Two fins in a V must be joined to the tail tube of a survey drone, and the tail needs something to land on. Datum: the tube's rear end, on its axis.

- Carbon tube, 16 mm outside and 14 mm bore, with a notch 6 long and 3 wide in the bottom of its end.
- Each fin rises outward at 35°. Its root is 17 mm from the axis, with a chord from 38 ahead of the datum to 103 aft.
- A 4 mm carbon spar for each fin starts 38.5 aft, 4 mm out along the fin, swept back 11°. The fin has a 3.2 mm locating hole 23 ahead of the datum.
- From each root, 31 aft, a lead with an 8 × 2.7 mm plug passes into the tube.
- A propeller turns overhead: 89 mm radius about a point 138 ahead, 32 above the axis.
- Loads: about 4 N of air load on each fin; 27 N from below in a tail-first touch.
- 25 a year.

Sockets at three angles, a hollow for the leads and a landing skid come out as one piece if the pod is sintered in PA12. It stands upright in the powder, so the tube's seats are round.

The body is 28 mm across and 228 long with a 0.9 mm skin. It stays 18 mm under the propeller. It goes 93 mm onto the tube and grips it at the front and in two rings, over 8 and 6 mm, with 0.1 mm all round for glue. Short seats save mass, and the powder gets out between them. A key in the tube's notch sets the tail level.

Each fin meets a stub that spreads into the body. The spar is glued in a 4.2 mm socket and carries the bending. A 3 mm peg, about 64 mm ahead of the spar at the root, sets the fin's angle. A 9 × 4 mm passage lets the plug through.

The skid is a 4 mm blade that reaches 30.5 mm below the axis, so it lands before the body does.

The part in FreeCAD (millimetres):

```python
"""Tail pod. x runs aft from the drone's nose, y to the right, z up from its belly; the tube's rear end, on its axis, is at (855, 0, 58)."""

import math
import FreeCAD as App
import Part
from FreeCAD import Vector

BRACED_SKIN = 0.9  # the pod's wall
RIB = 1.2
GLUE = 0.1  # bond line
LEAD_IN = 0.5
PLUG_WAY = (9, 4)  # passes a servo's 8 x 2.7 plug
FAR = 1500  # beyond the whole airframe
PEG_D, PEG_L = 3, 3
STATIONS = [(1 - math.cos(math.pi * k / 12)) / 2 for k in range(13)]
TRAILING = 0.8  # thickness of trailing edges
EXTENSION_AT = Vector(28.5, 0, -2)
ARM_Z = 4.9
BAY_Z = (-25, 11)
ROD_L = 58
TAIL_Z = 58
TUBE_D, TUBE_BORE, TUBE_X, TUBE_L = 16, 14, 425, 430
POD_KEY = (6, 3)  # the notch in the tube's end
POD_X, POD_END, POD_R, POD_NOSE, POD_TAIL = 762, 990, 14, 12, 28
SKID = [(878, 46), (893, 41), (905, 32), (917, 27.5), (936, 27.5), (946, 33), (953, 42), (961, 46)]
SKID_T = 4
DIHEDRAL = 35
FIN_FOIL = tuple(tuple(side * h for h in (0, 1.7, 3.2, 4.2, 4.7, 4.65, 4.2, 3.4, 2.5, 1.6, 0.75, 0.2, 0)) for side in (1, -1))
FIN_ROOT = 17
FIN_LE, FIN_TE, FIN_HINGE = (810.5, 0.4), (955.5, 0.14), (913.5, 0.196)  # x at the pod's axis, and its growth along the span
RUDDER_HORN = 26
FIN_SPAR, FIN_SPAR_AT, FIN_SPAR_SWEEP = (4, 2, 250), Vector(893.5, 4, 0), 11
FIN_PEG_X = 832


def foil(shape, nose, tail, up, share=1.0):
    """A wing section between its leading and trailing edge."""
    chord = tail - nose
    lines = [[nose + chord * s + up * (chord.Length * share * h / 100 + side * s * TRAILING / 2) for s, h in zip(STATIONS, heights)] for side, heights in zip((1, -1), shape)]
    points, run = lines[0][::-1] + lines[1][1:], [math.sin(math.pi * k / 24) for k in range(-12, 13)]
    curve = Part.BSplineCurve()
    curve.interpolate(Points=points, Parameters=run)
    return Part.Wire([curve.toShape(), Part.makeLine(points[-1], points[0])])


def fin_section(span, share=1.0, grow=0.0):
    """The fin lies flat, its span along y from the pod's axis."""
    return foil(FIN_FOIL, Vector(FIN_LE[0] + FIN_LE[1] * span - grow, span, 0), Vector(FIN_TE[0] + FIN_TE[1] * span + grow, span, 0), Vector(0, 0, 1), share)


def block(x=(-FAR, FAR), y=(-FAR, FAR), z=(-FAR, FAR)):
    """The room between limits along the three axes."""
    return Part.makeBox(*(abs(b - a) for a, b in (x, y, z)), Vector(min(x), min(y), min(z)))


def about(middle, size):
    return middle - size / 2, middle + size / 2


def rod(start, end, d):
    return Part.makeCylinder(d / 2, (end - start).Length, start, end - start)


def bore(start, end, d):
    """A hole from its mouth at start, with a lead-in."""
    return rod(start, end, d).fuse(Part.makeCone(d / 2 + LEAD_IN, d / 2, LEAD_IN, start, end - start))


def peg(start, way, d=PEG_D, length=PEG_L):
    """A locating peg with a lead-in; its root is sunk in the wall that carries it."""
    tip = start + way * (length - LEAD_IN)
    return rod(start - way * LEAD_IN, tip, d).fuse(Part.makeCone(d / 2, d / 2 - LEAD_IN, LEAD_IN, tip, way))


def place(origin, z, x):
    return App.Placement(origin, App.Rotation(x, z.cross(x), z, "ZXY"))


def left(right):
    """The place on the left side that answers to one on the right."""
    flip, turn = lambda v: Vector(v.x, -v.y, v.z), right.Rotation
    return place(flip(right.Base), flip(turn.multVec(Vector(0, 0, 1))), flip(turn.multVec(Vector(1, 0, 0))))


def hinge_frame(origin, along):
    """x aft, y outward along the hinge, z up; the origin lies at the horn."""
    aft = along.cross(Vector(0, 0, 1)).normalize()
    return place(origin, aft.cross(along).normalize(), aft)


def servo_place(up, side):
    """In a hinge's frame: the servo lies on its side, outboard of its arm, a pushrod's length ahead of the horn. Its long end points to where the section is thickest: ahead (-1) or aft (1)."""
    return place(Vector(-math.sqrt(ROD_L ** 2 - up ** 2), ARM_Z, up), Vector(0, -1, 0), Vector(side, 0, 0))


FIN = App.Placement(Vector(0, 0, TAIL_Z), App.Rotation(Vector(1, 0, 0), DIHEDRAL))  # the right fin's place
RUDDER = hinge_frame(Vector(FIN_HINGE[0] + FIN_HINGE[1] * RUDDER_HORN, RUDDER_HORN, 0), Vector(FIN_HINGE[1], 1, 0))  # in the flat fin
FIN_PEG, FIN_SPAR_WAY = Vector(FIN_PEG_X, FIN_ROOT, 0), Vector(math.sin(math.radians(FIN_SPAR_SWEEP)), math.cos(math.radians(FIN_SPAR_SWEEP)), 0)  # in the flat fin


def pod_form(wall):
    r, shoulder = POD_R - wall, POD_END - POD_TAIL
    at = lambda x, radius: Vector(x, 0, TAIL_Z + radius)
    if wall:
        start = at(POD_X + POD_NOSE + wall, 0)
        corner = at(POD_X + POD_NOSE + wall, r)
        edges = [Part.makeLine(start, corner), Part.makeLine(corner, at(shoulder, r))]
    else:
        start = at(POD_X, 0)
        rim, crest = at(POD_X, TUBE_D / 2 + 2), at(POD_X + POD_NOSE, r)
        rise = r - (TUBE_D / 2 + 2)
        round_r = (POD_NOSE ** 2 + rise ** 2) / (2 * rise)  # tangent to the pod's side
        half = math.asin(POD_NOSE / round_r) / 2
        middle = crest + Vector(-round_r * math.sin(half), 0, round_r * (math.cos(half) - 1))
        edges = [Part.makeLine(start, rim), Part.Arc(rim, middle, crest).toShape(), Part.makeLine(crest, at(shoulder, r))]
    tail = Part.BezierCurve()
    tail.setPoles([at(shoulder, r), at(shoulder + 0.6 * POD_TAIL, r), at(POD_END - wall, 0.5 * r), at(POD_END - wall, 0)])
    edges += [tail.toShape(), Part.makeLine(at(POD_END - wall, 0), start)]
    return Part.Face(Part.Wire(edges)).revolve(Vector(0, 0, TAIL_Z), Vector(1, 0, 0), 360)


def skid_curve(points, first, last):
    curve = Part.BSplineCurve()
    curve.interpolate(Points=points, InitialTangent=first, FinalTangent=last)
    return curve.toShape()


def fin_lead_way():
    """In the flat fin: from the servo's plug through the fin's root into the pod.."""
    servo = RUDDER * servo_place(0, 1)
    (x1, x2), (y1, y2), (z1, z2) = about(EXTENSION_AT.x - 0.5, PLUG_WAY[0]), about(0, PLUG_WAY[1]), (BAY_Z[1] + 3, 31)
    corners = [servo.multVec(Vector(x, y, z1)) for x, y in ((x1, y1), (x2, y1), (x2, y2), (x1, y2))]
    return Part.Face(Part.makePolygon(corners + corners[:1])).extrude(servo.Rotation.multVec(Vector(0, 0, z2 - z1)))


def both(shape):
    """A shape of the flat fin, in its place on the right and on the left."""
    mirrored = shape.mirror(Vector(0, 0, 0), Vector(0, 1, 0))
    return [shape.transformed(FIN.toMatrix()), mirrored.transformed(left(FIN).toMatrix())]


tube_end = TUBE_X + TUBE_L
stub = Part.makeLoft([fin_section(9, share=1.3, grow=4), fin_section(13.5, share=1.08, grow=1), fin_section(FIN_ROOT)], True, False, False, 8)
spar = [rod(FIN_SPAR_AT + FIN_SPAR_WAY * start, FIN_SPAR_AT + FIN_SPAR_WAY * 30, d) for start, d in ((-RIB, FIN_SPAR[0] + 2.4), (0, FIN_SPAR[0] + 2 * GLUE), (-2 * RIB, FIN_SPAR[1]))]

room = pod_form(BRACED_SKIN)
room = room.cut([block(about(x, 8)) for x in (810, tube_end - 2)])  # seats for the tube
room = room.cut(both(spar[0]))

skid = [Vector(x, 0, z) for x, z in SKID]
skid_face = Part.Face(Part.Wire([
    skid_curve(skid[:4], Vector(1, 0, -0.1), Vector(1, 0, 0)),
    Part.makeLine(skid[3], skid[4]),
    skid_curve(skid[4:], Vector(1, 0, 0), Vector(1, 0, 0.1)),
    Part.makeLine(skid[-1], skid[0]),
]))

part = pod_form(0).fuse(both(stub)).removeSplitter()
part = part.fuse([skid_face.extrude(Vector(0, side * SKID_T / 2, 0)) for side in (1, -1)]).removeSplitter()
part = part.cut(room)
part = part.cut(bore(Vector(POD_X, 0, TAIL_Z), Vector(tube_end, 0, TAIL_Z), TUBE_D + 2 * GLUE))
part = part.cut(rod(Vector(tube_end, 0, TAIL_Z), Vector(tube_end + 3, 0, TAIL_Z), TUBE_BORE))
part = part.fuse(block((tube_end - POD_KEY[0] + 1, tube_end), about(0, POD_KEY[1] - GLUE), (TAIL_Z - TUBE_D / 2 - 1, TAIL_Z - TUBE_BORE / 2))).removeSplitter()  # sets the tail level
part = part.cut(both(spar[1].fuse(spar[2])))
part = part.fuse(both(peg(FIN_PEG, FIN_SPAR_WAY))).removeSplitter()  # sets the fin's incidence
part = part.cut(both(fin_lead_way()))

result = part.removeSplitter()
Part.show(result)
```
